This cross member pushes and pulls dies over a cart's deck. Its ends meet plates 1,184 mm apart. Two hook couplers hinge in lugs on its front, 335 mm either side of the middle; from their hinge axis, the deck is 82 mm down, the mast 158 mm behind, and the couplers need 45 mm free. On top, over each coupler, stands a cylinder foot with a sole of 56 × 90 mm; a hose manifold sits at the right end and a clamp in the middle. A plug-in switch, M12, must look forward at the right coupler's tail, 18 mm below the axis. Up to 17 kN may act on one coupler, 32 mm below the axis; 20 a year.

A load on one coupler bends the member sideways, and because it acts low it also twists it. A closed square tube handles both. With 17 kN at one coupler the moment is 17 × 257 × 927 / 1,184 = 3,420 N m; a 100 × 100 × 8 mm section has about 79,000 mm³, so 43 MPa.

The tube's 12 mm corners leave 76 mm of flat on top, enough for the 56 mm soles. The 8 mm wall takes the M8 and M6 threads directly, so nothing has to be reached from inside.

The switch is the exception, since its plug is inside. I mill a hand hole of 100 × 60 mm into the rear wall behind it, with rounded corners and threads for a cover, and a 30 mm hole further out for its cable. Even there the stress stays near 75 MPa. The tube is S355 hollow section, sawn to 1,184 mm.

CAD program (build123d, mm):

```python
"""Beam. The origin is the middle of the tube, with x forward, y to the left and z up; the couplers' hinge axis lies 102 ahead of it and 5 below.

BEAM_X, BEAM_Z and COUPLER_PIVOT count from the deck's rear edge and from the floor.
"""

import math
from build123d import *

SIDES = (-1, 1)
ARM_Y = (612, 667)
BEAM_X, BEAM_Z, BEAM_WALL, BEAM_R = (966, 1066), (452, 552), 8, 12
END_PLATE_T = 18
BEAM_SHIM = 2
BEAM_END = ARM_Y[0] - BEAM_SHIM - END_PLATE_T
COUPLER_Y = 335
COUPLER_PIVOT = (1118, 497)
HOOK_SWITCH, HOOK_WAY_Y = (-29, -18), -505  # it sees the right coupler's tail while the hook is down
HAND_HOLE = (100, 60)
HAND_HOLE_R = 12
HAND_HOLE_Y = -305
BEAM_COVER_SCREWS = [(-60, 0), (60, 0)]
FOOT_PIVOT = (1016, 36)
FOOT_SCREWS = [(x, y) for x in (-27, 7) for y in (-34, 34)]
MANIFOLD_X = (968, 1000)
MANIFOLD_SCREW_Y = (-580, -490)
CLAMP_X = 1016
CABLE_WAY = 30


def mid(span):
    return (span[0] + span[1]) / 2


def size(span):
    return span[1] - span[0]


def shifted(points, u, v):
    return [(a + u, b + v) for a, b in points]


def point_on(axis, along, u, v):
    return {"x": (along, u, v), "y": (u, along, v), "z": (u, v, along)}[axis]


def entries(axis, start, end, points):
    way = point_on(axis, math.copysign(1, end - start), 0, 0)
    return Locations(*[Plane(point_on(axis, start, u, v), z_dir=way).location for u, v in points])


ON_BASE = (Align.CENTER, Align.CENTER, Align.MIN)


def boss(axis, diameter, span, points=((0, 0),), mode=Mode.ADD):
    with entries(axis, *span, points):
        Cylinder(diameter / 2, abs(size(span)), align=ON_BASE, mode=mode)


def bore(axis, diameter, span, points=((0, 0),)):
    boss(axis, diameter, span, points, Mode.SUBTRACT)


FOOT_AT = [(FOOT_PIVOT[0], s * COUPLER_Y) for s in SIDES]
MANIFOLD_SCREWS = [(mid(MANIFOLD_X) + 2, y) for y in MANIFOLD_SCREW_Y]

side = size(BEAM_X)
with BuildPart() as beam:
    with BuildSketch(Plane.XZ):
        RectangleRounded(side, side, BEAM_R)
        RectangleRounded(side - 2 * BEAM_WALL, side - 2 * BEAM_WALL, BEAM_R - BEAM_WALL, mode=Mode.SUBTRACT)
    extrude(amount=BEAM_END, both=True)
    roof, back = (side / 2, side / 2 - BEAM_WALL), (-side / 2, BEAM_WALL - side / 2)
    bore("z", 8, roof, shifted([p for at in FOOT_AT for p in shifted(FOOT_SCREWS, *at)], -mid(BEAM_X), 0))
    bore("z", 6, roof, shifted([*MANIFOLD_SCREWS, (CLAMP_X, 0)], -mid(BEAM_X), 0))
    switch_z = COUPLER_PIVOT[1] + HOOK_SWITCH[1] - mid(BEAM_Z)
    bore("x", 12, roof, [(-COUPLER_Y, switch_z)])
    bore("x", CABLE_WAY, back, [(HOOK_WAY_Y, 0)])
    with BuildSketch(Plane.YZ.offset(back[0])), Locations((HAND_HOLE_Y, 0)):
        RectangleRounded(*HAND_HOLE, HAND_HOLE_R)
    extrude(amount=BEAM_WALL, mode=Mode.SUBTRACT)
    bore("x", 5, back, shifted(BEAM_COVER_SCREWS, HAND_HOLE_Y, 0))

result = beam.part
```
